- A see-through cover for the position indicator on top of a valve's switch box; it keeps out water and knocks.
- Datum: the lid's flat top, z 0, on the indicator's axis.
- Inside it stands a fixed mask: half ball of 27.5 mm radius, with a foot flange 1.5 mm thick, 59.2 mm across and cut to 56.4 mm on two sides. The dome must hold this flange down and keep it from turning. The mask has two opposite windows, which face along y; its straight sides face along x. A rotor behind it turns 90° with the valve and shows SHUT or OPEN in both windows.
- Seal: O-ring of 1.5 mm cord in the lid, in a groove from 31.3 to 33.3 mm radius, 1.2 deep.
- Fixing: four M4 pan-head screws, 10 long, on a 76 mm circle at 45°; threads 8 deep; heads 8 mm across.
- Outdoors as well, -20 °C upward.
- Make 2,000 a year.

Clear and tough at -20 °C points to polycarbonate, injection moulded. It must be a UV-stabilised grade, since plain polycarbonate yellows and turns brittle in the sun. The dome is a half ball of 30 mm radius with a 2 mm wall, which leaves 0.5 mm round the mask.

The foot is a flange of 35 mm radius and 3 mm thick. It covers the O-ring's groove with a flat face and squeezes the cord by a fifth.

A recess in the underside, 1.6 mm deep, has the mask's own outline with 0.2 mm to spare. Its two straight sides stop the mask from turning, so the mask needs no screws. Its edge lies 1.5 mm inside the seal groove, so the sealing face stays whole.

Four ears carry the screws, outside the seal, so water at a screw can't get in. With 3 mm under each head, the screws enter the lid by 7 mm of its 8. A round collar, 6 mm high, surrounds each head. The flange and the collars have 1° of draft.

One ear, with its collar and hole, stands at 140° instead of 135°. With even spacing the dome would fit the lid in four positions, 90° apart, and take the mask round with it. In two of them the indicator would read OPEN on a shut valve. The 5° shift the screw by 3.3 mm, against 0.25 mm of play in its hole, so the dome fits one way only.

The lid's designer is asked to move the lid's thread at 135° to 140° as well, since this dome doesn't fit an evenly spaced lid. The 10 mm boss round the thread must move with it, or the thread would break out of the boss's side.

CAD program (FreeCAD, mm):

```python
"""Dome."""

import FreeCAD as App
import Part
from FreeCAD import Vector
from math import asin, cos, degrees, radians, sin, sqrt, tan

UP = Vector(0, 0, 1)


def polar(r, angle, z=0):
    return Vector(r * cos(radians(angle)), r * sin(radians(angle)), z)


MOULD_DRAFT = 1
DOME_R = 30
DOME_WALL = 2
DOME_FLANGE = (35, 3)
DOME_EAR_AT = 38
DOME_EAR_R = 5.5
DOME_EARS = (45, 140, 225, 315)  # angles; one is 5 degrees off the even spacing, so that the dome fits one way only
DOME_TAPS = [polar(DOME_EAR_AT, a) for a in DOME_EARS]
DOME_CUP = (8.4, 6)  # round each screw's head: bore, height
MASK_FLANGE = (29.6, 56.4, 1.5)


def post(spots, d, start, end, draft=0):
    """Round posts from one height to another, narrowing by the draft."""
    height = abs(end - start)
    way = Vector(0, 0, end - start)
    posts = []
    for p in spots:
        base = Vector(p.x, p.y, start)
        if draft:
            top_r = d / 2 - height * tan(radians(draft))
            posts.append(Part.makeCone(d / 2, top_r, height, base, way))
        else:
            posts.append(Part.makeCylinder(d / 2, height, base, way))
    return posts


def cap(sides, z):
    """The flat face that closes the sides at height z."""
    edges = [e for f in sides for e in f.Edges
             if not e.Degenerated and all(abs(v.Z - z) < 1e-6 for v in e.Vertexes)]
    return Part.Face(Part.Wire(Part.sortEdges(edges)[0]))


def eared_flange(r, height, draft):
    """A disc with four ears, its sides drafted and its inner corners rounded by the draft."""
    inset = height * tan(radians(draft))
    corner_x = sqrt(r ** 2 - DOME_EAR_R ** 2)
    corner_angle = degrees(asin(DOME_EAR_R / r))
    left = Vector(corner_x, DOME_EAR_R, 0)
    right = Vector(corner_x, -DOME_EAR_R, 0)
    ear = Vector(DOME_EAR_AT, 0, 0)

    # one ear along x, and the line that sweeps the rim from it to the next ear
    rim_line = Part.makeLine(left, polar(r - inset, corner_angle, height))
    right_line = Part.makeLine(right, right + Vector(0, inset, height))
    end_line = Part.makeLine(ear + Vector(0, -DOME_EAR_R, 0),
                             ear + Vector(0, inset - DOME_EAR_R, height))
    ear_sides = [
        rim_line.revolve(left, UP, 90 - corner_angle),
        right_line.revolve(right, UP, 90 - corner_angle),
        end_line.revolve(ear, UP, 180),
    ]
    for side in (1, -1):
        low, high = side * DOME_EAR_R, side * (DOME_EAR_R - inset)
        ear_sides.append(Part.Face(Part.makePolygon([
            Vector(corner_x, low, 0),
            Vector(DOME_EAR_AT, low, 0),
            Vector(DOME_EAR_AT, high, height),
            Vector(corner_x, high, height),
            Vector(corner_x, low, 0),
        ])))

    sides = []
    for angle, next_angle in zip(DOME_EARS, DOME_EARS[1:] + (DOME_EARS[0] + 360,)):
        rim = rim_line.revolve(Vector(0, 0, 0), UP, next_angle - angle - 2 * corner_angle)
        sides += [f.rotated(Vector(0, 0, 0), UP, angle) for f in [rim] + ear_sides]
    return Part.Solid(Part.Shell(sides + [cap(sides, 0), cap(sides, height)]))


def keyed_flange(grow, height):
    width = MASK_FLANGE[1] + 2 * grow
    disc = Part.makeCylinder(MASK_FLANGE[0] + grow, height)
    return disc.common(Part.makeBox(width, 3 * DOME_R, height, Vector(-width / 2, -1.5 * DOME_R, 0)))


dome = eared_flange(*DOME_FLANGE, MOULD_DRAFT)
cups = post(DOME_TAPS, 2 * DOME_EAR_R + 0.6, 0, DOME_CUP[1], MOULD_DRAFT)
ball = Part.makeSphere(DOME_R, Vector(0, 0, 0), UP, 0, 90, 360)
dome = dome.multiFuse(cups + [ball]).removeSplitter()

for bore in post(DOME_TAPS, DOME_CUP[0], DOME_CUP[1], DOME_FLANGE[1], MOULD_DRAFT):
    dome = dome.cut(bore)
dome = dome.cut(Part.makeSphere(DOME_R - DOME_WALL))
dome = dome.cut(keyed_flange(0.2, MASK_FLANGE[2] + 0.1))
for hole in post(DOME_TAPS, 4.5, 0, DOME_FLANGE[1]):
    dome = dome.cut(hole)

result = dome.removeSplitter()
Part.show(result)
```
